Electricians reach a robot's computer through an opening in its flank, 170 wide and 140 high with corners of 8. Please design what closes it.

From the opening's centre, fixed M4 nuts lie behind the wall at x = 0 and ±85, y = ±76.5. The wall is flat for 18 mm all round the opening and then curves away. A foam gasket, 3 mm thick, goes between and should end up at 2. The wall is upright and gets rain. The closure comes off completely for service, with a hand tool, and must go back either way up. Only the gasket's pressure loads it. One a robot; 150 a year.

A flat plate does it: 196 × 166, which laps the opening by 13 mm and stays on the flat part of the wall. I laser-cut it from 2 mm 5052 sheet and paint it. It needs no bend, and its corners have a radius of 8 like the opening's.

Six 4.5 holes meet the nuts, half way across the lap, so there is foam on both sides of every screw. Rain can still creep in under a head and along the thread to the nut behind the wall, so neutral silicone goes under each head, afresh whenever the plate has been off. The pattern is symmetrical, and the plate fits either way up.

The weak place is the short sides, with 153 mm between screws. The plate may bow there, so a soft foam is needed and the spray test should begin at those edges. Foam alone wouldn't stop the screws at the right squeeze; the fitter would have to judge it. So a bought aluminium spacer for M4, 2 mm long and 8 across, is bonded to the back of the plate round each hole. The fitter tightens until the spacers meet the wall, and at the screws the gasket is then held at 2 mm. I ask the gasket's designer for six holes of 8.2 instead of 4.5, to clear the spacers; that leaves 2.4 mm of foam on either side.

The part in build123d (millimetres):

```python
"""Hatch."""

from build123d import *

CLEAR = {3: 3.4, 4: 4.5, 5: 5.5, 6: 6.6}  # ISO 273 medium
DOWN = (Align.CENTER, Align.CENTER, Align.MAX)


def above(points, z):
    return [Pos(x, y, z) for x, y in points]


HATCH = (170, 140, 8)
HATCH_RIM = 13
HATCH_HOLES = [(x, s * (HATCH[1] + HATCH_RIM) / 2) for s in (-1, 1) for x in (-HATCH[0] / 2, 0, HATCH[0] / 2)]  # a spacer 2 long, bonded behind each, sets how far the gasket is squeezed
PANEL_T = 2


def hole(d, depth):
    Cylinder(d / 2, depth, align=DOWN, mode=Mode.SUBTRACT)


def pad(size, z0, z1, mode=Mode.ADD):
    with BuildSketch(Plane.XY.offset(z0)) as outline:
        RectangleRounded(*size)
    add(extrude(outline.sketch, z1 - z0, mode=Mode.PRIVATE), mode=mode)


HATCH_OUTLINE = (HATCH[0] + 2 * HATCH_RIM, HATCH[1] + 2 * HATCH_RIM, HATCH[2])
outline = HATCH_OUTLINE
t = PANEL_T
holes = HATCH_HOLES
d = CLEAR[4]
window = None

with BuildPart() as plate:
    pad(outline, 0, t)
    if window:
        pad(window, 0, t, Mode.SUBTRACT)
    with Locations(*above(holes, t)):
        hole(d, t)

result = plate.part
```
